- Leads cables through the middle of a robot arm joint and turns with its output hub.
- Datum: the hub's output face; distances run back from it.
- Hub: bore 15 mm from 3 mm in front of the face to 25.2 mm behind it, then 26 mm to 29.2 mm.
- Gear cup: sits on the hub with a 26 mm bore, from 29.2 to 36 mm, and must be centred on it.
- Motor shaft: bore 17 mm, from 47 to 132.5 mm, up to 133 rpm.
- Encoder ring: bore 15 mm, from 133.5 to 136.5 mm, 18 g; it must turn with the hub, 0.3 mm from its reader. A circuit board starts at 138 mm.
- Inside: a 5 mm harness with a 4 x 7 mm plug, and a 2 mm cable.
- 20 g at launch; vacuum.
- Yearly need: three.

Between the 17 mm shaft and the cables there is room for one thin wall. I make the tube 14.97 mm outside and 13 mm inside. That leaves 1 mm to the spinning shaft, and the plug, 8.1 mm across its corners, passes end first.

A collar of 25.97 mm, 8 mm long, sits half in the hub's recess and half in the gear cup, and so centres the cup without another part. The tube is bonded in the hub, ends flush with the encoder ring and stays 1.5 mm off the board.

The free length is 103 mm. At 20 g the ring pulls with 3.5 N and bends it by about 0.02 mm, well within the reader's 0.3 mm.

It is turned from 7075 bar, drilled through while still thick so that the long bore stays straight; the thin end is then turned on a tailstock.

The model, in build123d:

```python
"""Large cable tube. Turns with the hub; its collar centres the flexspline, and its far end carries the output encoder."""

from dataclasses import dataclass
from build123d import *

ROTOR_BEARING = (25, 37, 7)  # 6805
TUBE_OD = 15
TUBE_ID = 13
HUB_PILOT_HEIGHT = 3
BRAKE = 14
ENCODER = 3
STANDOFF = 25
END_RIM = 3
WAVE_WASHER = 1
COVER_NOSE = (42, 2)
STOP_RING = (30, 1.5, 32.7)
LINK_FLOOR = 8
SLIDE = 0.03


@dataclass(frozen=True)
class Joint:
    """Sizes of a joint cartridge. Its output face is z = 0, and it reaches back along -z."""
    name: str
    gear: int  # strain wave frame size
    spline: tuple  # outside, width, bolt circle
    cup: tuple  # length, boss, boss bore, bolt circle, boss thickness, screw
    bearing: tuple  # bore, outside, width
    motor: tuple  # outside, stack, end winding, air gap, rotor bore
    flange: int
    flange_circle: int
    pilot: int
    hub_circle: int
    screw: int  # in flange and spline; the hub's are one size up
    screw_lengths: tuple  # flange, spline, cup, hub
    dowel: tuple  # diameter, length
    rated: int
    peak: int

    def __post_init__(self):
        m, z = self.screw, {}
        z["z_bearing"] = -3 - m
        z["z_seat"] = z["z_bearing"] - m - 1
        z["z_spacer"] = z["z_bearing"] - self.bearing[2]
        z["z_nut"] = z["z_spacer"] - (m - 1) - self.bearing[2]
        z["z_hub_end"] = z["z_nut"] - m - 1
        z["z_spline"] = z["z_hub_end"] - 1 - (2 * m - 2)
        z["z_motor"] = z["z_spline"] - self.spline[1]
        z["z_cup"] = z["z_motor"] + self.cup[0]
        z["z_wall"] = z["z_motor"] - 2.5 - ROTOR_BEARING[2]
        z["z_stack"] = z["z_wall"] - 0.5 - self.motor[2]
        z["z_rear"] = z["z_stack"] - self.motor[1] - self.motor[2] - 1
        z["z_ring"] = z["z_rear"] + COVER_NOSE[1] - ROTOR_BEARING[2]
        z["z_washer"] = z["z_ring"] - STOP_RING[1] - WAVE_WASHER
        z["z_cover"] = z["z_rear"] - 4
        z["z_brake"] = z["z_rear"] - 9
        z["z_encoder"] = z["z_brake"] - BRAKE - 0.5
        z["z_board"] = z["z_cover"] - END_RIM - STANDOFF
        z["teeth_d"] = self.gear * 2.54
        z["inner_race"] = self.bearing[0] + 0.3 * (self.bearing[1] - self.bearing[0])
        z["outer_race"] = self.bearing[1] - 0.3 * (self.bearing[1] - self.bearing[0])
        z["hub_od"], z["hub_bore"] = self.bearing[1] - 6, self.bearing[0] - 7
        z["hub_web"] = self.screw_lengths[3] - LINK_FLOOR + 5
        self.__dict__.update(z)


LARGE = Joint("Large", 32, (110, 14, 100), (37.8, 52, 26, 40, 6.8, 8), (100, 125, 13), (70, 18, 5, 51, 40), 166, 151, 135, 76, 5, (20, 25, 20, 20), (8, 16), 137, 372)


def section(points, edge=0.3, plane=Plane.XZ):
    """Half section of a turned piece from (diameter, z) points; its square outside corners are broken by edge."""
    p = [Vector(d / 2, z) for d, z in points]
    sense = sum(a.cross(b).Z for a, b in zip(p, p[1:] + p[:1]))
    outline = []
    for before, here, after in zip(p[-1:] + p, p, p[1:] + p[:1]):
        a, b = here - before, after - here
        square = abs(a.normalized().dot(b.normalized())) < 0.1
        if edge and square and here.X > 0 and a.cross(b).Z * sense > 0 and min(a.length, b.length) > 2.4 * edge:
            outline += [here - a.normalized() * edge, here + b.normalized() * edge]
        else:
            outline.append(here)
    return plane * Face(Wire.make_polygon(outline if sense > 0 else outline[::-1]))


def steps(*rows):
    """(diameter, from z, to z) rows as section points."""
    return [(d, z) for d, *span in rows for z in span]


j = LARGE

end, od = j.z_encoder - 2 * ENCODER - 1, TUBE_OD - SLIDE
with BuildPart() as tube:
    revolve(section(steps((od, HUB_PILOT_HEIGHT, j.z_cup + 4), (j.cup[2] - SLIDE, j.z_cup + 4, j.z_cup - 4), (od, j.z_cup - 4, end), (TUBE_ID, end, HUB_PILOT_HEIGHT))), Axis.Z)

result = tube.part
```
